The removable top of a light-tight cabinet carries a camera stack of under 1 kg and, on a leaning front, a touch screen. In mm: x from the front, y left of the middle, z above the bench.

- The front leans from x 0, z 347 to x 40.5, z 502.
- Inner faces: front panel x 1.21, ending at z 347; rear panel x 388.79; covers y ±230.98. A partition touches the underside at z 500.79.
- Each cover needs M3 threads at z 496.5, x 63.5, 189 and 314.5, and at x 19.9, z 401.5.
- Front screws pass at y -140, 0 and 140, z 340, into nuts behind. Rear screws need threads at y -20 and 180, z 494.
- Screen: opening 164 x 124, M3 fixings 199 x 90, centred on the slope.
- Light path: 44 diameter at x 193, y 0. Cable grommet: 20 at x 259.
- Camera stack: M3 supports at x 240 and 279, y ±24.5.
- A nut 16 across corners sits on the rear panel at y -208, z 481.
- Sponge blocks 18 x 18 x 8, glued under the left edge, shut the gaps to the cover at the slope's foot, at its top and at the rear. The space right of the partition need not be dark.
- 300 a year.

Light must not enter where the screen's slope meets the top, so one steel sheet of 1.21 mm runs from the front lip over the slope to the rear flange. It is laser-cut and bent. At the ends of the bend between slope and top the sheet stops 3 mm short of the covers and no flange closes the gap; on the left, the sponge shuts it.

The lip hangs behind the front panel and laps it by 14 mm. The rear flange laps the rear panel by the same amount. Both stand 0.2 mm clear of the panel, which leaves room for paint when the roof is lowered in.

Side flanges 14 mm deep hold four pressed nuts for each cover. The nuts' 4.2 mm holes come within 1 mm of the flange's bend, which would pull them out of round: they must be laser-cut at 3 mm, then drilled and reamed to 4.2 mm after bending. The slope and the top have separate flanges, because one continuous flange would buckle at the bend between them.

The lens hole is 46 mm, 1 mm clear all round the 44 mm light path. Four pressed posts beside it carry the camera stack, and pressed studs hold the screen, so no screw heads show on the slope.

A notch 20 mm wide and 3 mm high in the rear flange clears the nut on the rear panel.

The model, in CadQuery:

```python
"""Roof."""

import math
import cadquery as cq

DEPTH, WIDTH, TOP = 390, 465, 502
KNEE, SETBACK = 347, 40.5  # where the fascia starts to lean, and how far it falls back
T, COVER_T = 1.21, 1.52  # sheet of chassis and of covers; every bend has one thickness inside
MID = T / 2
COAT = 0.2  # room for the powder between nested panels
FLANGE, EDGE, SCREW_PITCH = 14, 5.5, 125.5  # the covers' screws stand EDGE from the rim
SIDE = WIDTH / 2 - COVER_T
SPAN = 228
BACK = DEPTH - T
LEAN = math.atan2(SETBACK, TOP - KNEE)
SLOPE = math.hypot(SETBACK, TOP - KNEE)
FASCIA = cq.Plane((SETBACK / 2, 0, (KNEE + TOP) / 2), (0, -1, 0), (-math.cos(LEAN), 0, math.sin(LEAN)))
AXIS = 193  # optical axis, on the middle plane
CLEAR = {3: 3.4}
SHELF = 331
CABLE_X = 259
APERTURE = 44
SCREEN_OPENING = (164, 124)
SCREEN_STUDS = (199, 90)

COLUMNS, ROWS = [63.5 + n * SCREW_PITCH for n in range(3)], [25 + n * SCREW_PITCH for n in range(4)]
RIM = [(x, TOP - EDGE) for x in COLUMNS] + [(EDGE / math.cos(LEAN) + (ROWS[3] - KNEE) * math.tan(LEAN), ROWS[3])]
FASCIA_SCREWS = [(y, 340) for y in (-140, 0, 140)]
ROOF_SCREWS = [(y, TOP - 8) for y in (-20, 180)]
BRACKET_SCREWS = [(x, y) for x in (240, 279) for y in (-24.5, 24.5)]
START = (-208, 481)
GROMMET_HOLE = 20
PRESSED = {"Clinch nut M3": 4.2, "Standoff M3x22": 4.2, "Stud M3x8": 3}  # the hole that each is pressed into


def fold(workplane, corners, length):
    """Sheet whose middle passes through the corners and is bent at each; its first run goes straight up."""
    sheet = workplane.moveTo(corners[0][0] + MID, corners[0][1])
    for path in (corners, corners[::-1]):  # out along one face, back along the other
        points = [cq.Vector(*corner) for corner in path]
        runs = [(b - a).normalized() for a, b in zip(points, points[1:])]
        sides = [cq.Vector(-run.y, run.x) * MID for run in runs]
        start, end = points[0] + sides[0], points[-1] + sides[-1]
        sheet = sheet.lineTo(start.x, start.y)
        for i, corner in enumerate(points[1:-1]):
            reach = 1.5 * T * math.tan(runs[i].getAngle(runs[i + 1]) / 2)
            enter = corner - runs[i] * reach + sides[i]
            leave = corner + runs[i + 1] * reach + sides[i + 1]
            sheet = sheet.lineTo(enter.x, enter.y).tangentArcPoint((leave.x, leave.y), relative=False)
        sheet = sheet.lineTo(end.x, end.y)
    return sheet.close().extrude(length)


def channel(half, level, rim):
    """Corners of a U between outside faces."""
    return [(s * (half - MID), z) for s, z in ((-1, rim), (-1, level), (1, level), (1, rim))]


def on_slope(z):
    return MID / math.cos(LEAN) + (z - KNEE) * math.tan(LEAN)


lip, tail = T + COAT + MID, BACK - COAT - MID
knee = KNEE + (lip - on_slope(KNEE)) / math.tan(LEAN)
section = [(lip, SHELF + 2), (lip, knee), (on_slope(TOP - MID), TOP - MID), (tail, TOP - MID), (tail, TOP - FLANGE)]

top_flanges = fold(
    cq.Workplane("YZ", origin=(SETBACK + 10, 0, 0)),
    channel(SIDE, TOP - MID, TOP - FLANGE),
    DEPTH - FLANGE - 1 - (SETBACK + 10),
)
fascia_flanges = fold(
    cq.Workplane("XZ", origin=(0, SLOPE / 2 - FLANGE, 0)),
    channel(SIDE, -MID, -FLANGE),
    SLOPE - FLANGE - 12,
)
roof = (
    fold(cq.Workplane("XZ", origin=(0, SPAN, 0)), section, 2 * SPAN)
    .union(top_flanges)
    .union(cq.Workplane(obj=fascia_flanges.val().moved(FASCIA.location)))
)

# Screen opening and its studs
roof = roof.cut(
    cq.Workplane(FASCIA)
    .rect(*SCREEN_OPENING)
    .extrude(4, both=True)
)
roof = roof.cut(
    cq.Workplane(FASCIA)
    .rarray(*SCREEN_STUDS, 2, 2)
    .circle(PRESSED["Stud M3x8"] / 2)
    .extrude(2, both=True)
)

# Rear flange
rear = cq.Workplane("YZ", origin=(DEPTH, 0, 0))
roof = roof.cut(rear.center(*START).rect(20, 20).extrude(-4))  # clears the start button's nut
roof = roof.cut(
    cq.Workplane("YZ", origin=(DEPTH, 0, 0))
    .pushPoints(ROOF_SCREWS)
    .circle(PRESSED["Clinch nut M3"] / 2)
    .extrude(-4)
)

# Top: aperture, camera cable and bracket standoffs
for points, d in (
    ([(AXIS, 0)], APERTURE + 2),
    ([(CABLE_X, 0)], GROMMET_HOLE),
    (BRACKET_SCREWS, PRESSED["Standoff M3x22"]),
):
    roof = roof.cut(cq.Workplane("XY", origin=(0, 0, TOP)).pushPoints(points).circle(d / 2).extrude(-4))

# Front lip
roof = roof.cut(cq.Workplane("YZ").pushPoints(FASCIA_SCREWS).circle(CLEAR[3] / 2).extrude(4))

# Nuts for the covers, in both sides
roof = roof.cut(
    cq.Workplane("XZ")
    .pushPoints(RIM)
    .circle(PRESSED["Clinch nut M3"] / 2)
    .extrude(WIDTH / 2, both=True)
)

result = roof
```
